- Closes the right end of a cutting machine's gantry beam, and carries a control housing and two light-barrier units.
- Datum: the middle of the beam's lower edge, with x forward and z up.
- The beam is 80 x 100 mm, with M6 threads at x = ±31, z = 9 and 91. Cables leave its hollow through this end.
- The housing spans x = -307 to 193 and z = 10 to 111. It has M5 threaded posts at x = -217 and 103, z = 30.5 and 90.5.
- The barrier units sit on the outer face and look inward across the table, at x = -294 and 180, z = 19. Each needs a 6 mm view and two M3 screws, 10 and 20 mm from its lens toward the beam.
- The gantry moves at 1200 mm/s. 150 a year.

One flat plate can hold all three neighbours, so nothing needs bending. I laser-cut it from 8 mm 6061-T6, then drill, countersink and chamfer it. Aluminium keeps weight off a beam that accelerates hard, and 8 mm suits an overhang of 267 mm behind the beam.

The outline follows the housing, 500 mm long, and dips to z = 0 only across the beam's 80 mm, so that the whole beam end is covered.

The four M6 screws are countersunk from outside and leave the face clear inside the housing. A 40 mm hole at z = 45 opens into the beam's hollow for the cables. Both its edges have a 1 mm chamfer, because the cables would chafe on sharp ones as the gantry starts and stops.

Two 7 mm holes give the barrier lenses their view and leave 5.5 mm of metal below them. With the barrier and housing holes all cut in one plate, their positions do not depend on assembly. Indoors the bare alloy needs no coating.

The model, in FreeCAD:

```python
"""Right end plate."""

import FreeCAD as App
import Part
from FreeCAD import Vector

Y = Vector(0, 1, 0)
SIDES = (1, -1)  # front, rear


def both(size, about=0):
    return (about - size, about + size)


def grid(xs, zs):
    """Every point of the given x and z values."""
    return [Vector(x, 0, z) for x in xs for z in zs]


CLEAR = {3: 3.4, 4: 4.5, 5: 5.5, 6: 6.6, 8: 9, 10: 11, 12: 14}
EDGE_BREAK = 0.3  # on cut edges that a hand meets
BEAM_W = 80
FACE_X = BEAM_W / 2
POD_X = (-307, 193)
POD_Z = (10, 111)
POD_PLATE_T = 8
POD_POSTS = grid(both(160, sum(POD_X) / 2), both(30, sum(POD_Z) / 2))
BEAM_END_SCREWS = grid(both(31), (9, 91))
BARRIER_X, BARRIER_Z, LENS_D = both(237, sum(POD_X) / 2), 19, 7  # two light barriers cross the table, ahead of the beam and behind it
BARRIER_SCREWS = (-10, -20)


def holes(shape, d, points):
    """Cuts round holes through the plate."""
    return shape.cut([Part.makeCylinder(d / 2, POD_PLATE_T, p, Y) for p in points])


def cone(shape, wide, narrow, points, way):
    return shape.cut([Part.makeCone(wide / 2, narrow / 2, (wide - narrow) / 2, p, way) for p in points])


def countersunk(shape, m, points):
    """Screw holes with their heads sunk into the far side of the plate."""
    shape = holes(shape, CLEAR[m], points)
    return cone(shape, 2.24 * m, CLEAR[m], [p + Y * POD_PLATE_T for p in points], -Y)  # ISO 10642


def break_edges(sheet, size):
    """Chamfers the long cut edges on both sides of a sheet, but for round holes"""
    edges = [e for e in sheet.Edges if isinstance(e.Curve, Part.Line) and round(e.Length, 3) > 10]
    return sheet.makeChamfer(size, edges)


def barrier_screws():
    return [Vector(BARRIER_X[end > 0] + end * x, 0, BARRIER_Z) for end in SIDES for x in BARRIER_SCREWS]


corners = [
    (POD_X[0], POD_Z[0]),
    (-FACE_X, POD_Z[0]),
    (-FACE_X, 0),
    (FACE_X, 0),
    (FACE_X, POD_Z[0]),
    (POD_X[1], POD_Z[0]),
    (POD_X[1], POD_Z[1]),
    (POD_X[0], POD_Z[1]),
]
outline = Part.makePolygon([Vector(x, 0, z) for x, z in corners + corners[:1]])
plate = Part.Face(outline).extrude(Y * POD_PLATE_T)

# the four outer corners are round
upright = [e for e in plate.Edges if abs(e.CenterOfMass.y - POD_PLATE_T / 2) < 0.001]
plate = plate.makeFillet(3, [e for e in upright if min(abs(e.CenterOfMass.x - x) for x in POD_X) < 0.001])

plate = countersunk(plate, 6, BEAM_END_SCREWS)
plate = holes(plate, CLEAR[5], POD_POSTS)
cable_way = Vector(0, 0, 45)
plate = holes(plate, 40, [cable_way])  # cable way
plate = cone(plate, 42, 40, [cable_way], Y)  # both its edges are chamfered, against chafing
plate = cone(plate, 42, 40, [cable_way + Y * POD_PLATE_T], -Y)
plate = holes(plate, LENS_D, grid(BARRIER_X, (BARRIER_Z,)))
plate = holes(plate, CLEAR[3], barrier_screws())
plate = break_edges(plate, EDGE_BREAK)

result = plate
Part.show(result)
```
